Each hinge of our folding binocular must hold its angle by friction, with 0.2 to 0.35 N m. A coil spring presses the barrel's plastic knuckle along the hinge axis with 130 to 150 N. We need the part that lies on each face of that knuckle and stays still while the barrel turns.

Measured from the hinge axis:
- the pin through everything is 3.47 mm in diameter;
- the knuckle's faces are flat, 3.7 mm in radius, with a 3.5 mm bore;
- the spring's end coil bears between 2.1 and 3.5 mm radius;
- the frame's side wall runs flat past the hinge, 3.95 mm away.

Thickness is free up to 1 mm. Expect a friction of 0.3 to 0.4, and some damp. There are four per instrument, 200,000 a year.

A thin flat washer would do, except that it must not turn. I give it one straight side, 3.95 mm from the hole's centre, which lies along the frame's wall. At worst one face carries 0.4 × 150 × 2.75 = 165 N mm, and the end of the straight side, 3.3 mm off centre, meets the wall with 50 N.

The other side's two corners are rounded to 3.6 mm, which just covers the knuckle's 3.7 mm radius, so the whole face rubs. The hole is 3.6 mm and clears the pin. With a mean radius of 2.75 mm, two faces give 0.21 to 0.33 N m over the range of spring force and friction.

It is 304 stainless steel, 0.6 mm thick, which stands the damp and spreads the coil's pressure over the plastic. At 200,000 a year it is pierced and blanked in a two-station die. The narrowest web is 1.9 mm, three times the thickness. Tumbling takes off the burr that would cut the knuckle.

CAD program (FreeCAD, mm):

```python
"""Friction disc."""

import math
import FreeCAD as App
import Part
from FreeCAD import Vector

PLAY = 0.1
EYE_SPAN = 73
ARM = 25
ARM_ANGLE = 30
HINGE = (ARM * math.cos(math.radians(ARM_ANGLE)), ARM * math.sin(math.radians(ARM_ANGLE)))  # from the optical axis
HINGE_Y = EYE_SPAN / 2 - HINGE[0]
KNUCKLE_R = 3.7
DISC_T, DISC_HOLE = 0.6, 3.6
FRAME_Y = 10.9


def disc_outline():
    """Corners and their radii. The square side lies along the frame's wall, so that the disc can't turn."""
    flat, r = HINGE_Y - FRAME_Y, KNUCKLE_R
    return [(flat, -r, 0.4), (flat, r, 0.4), (-r, r, r - PLAY), (-r, -r, r - PLAY)]


corners = [Vector(x, y, 0) for x, y, radius in disc_outline()]
disc = Part.Face(Part.makePolygon(corners + corners[:1])).extrude(Vector(0, 0, DISC_T))
for x, y, radius in disc_outline():
    middle = Vector(x, y, DISC_T / 2)
    edge = min(disc.Edges, key=lambda e: e.CenterOfMass.distanceToPoint(middle))
    disc = disc.makeFillet(radius, [edge])
disc = disc.cut(Part.makeCylinder(DISC_HOLE / 2, DISC_T))

result = disc
Part.show(result)
```
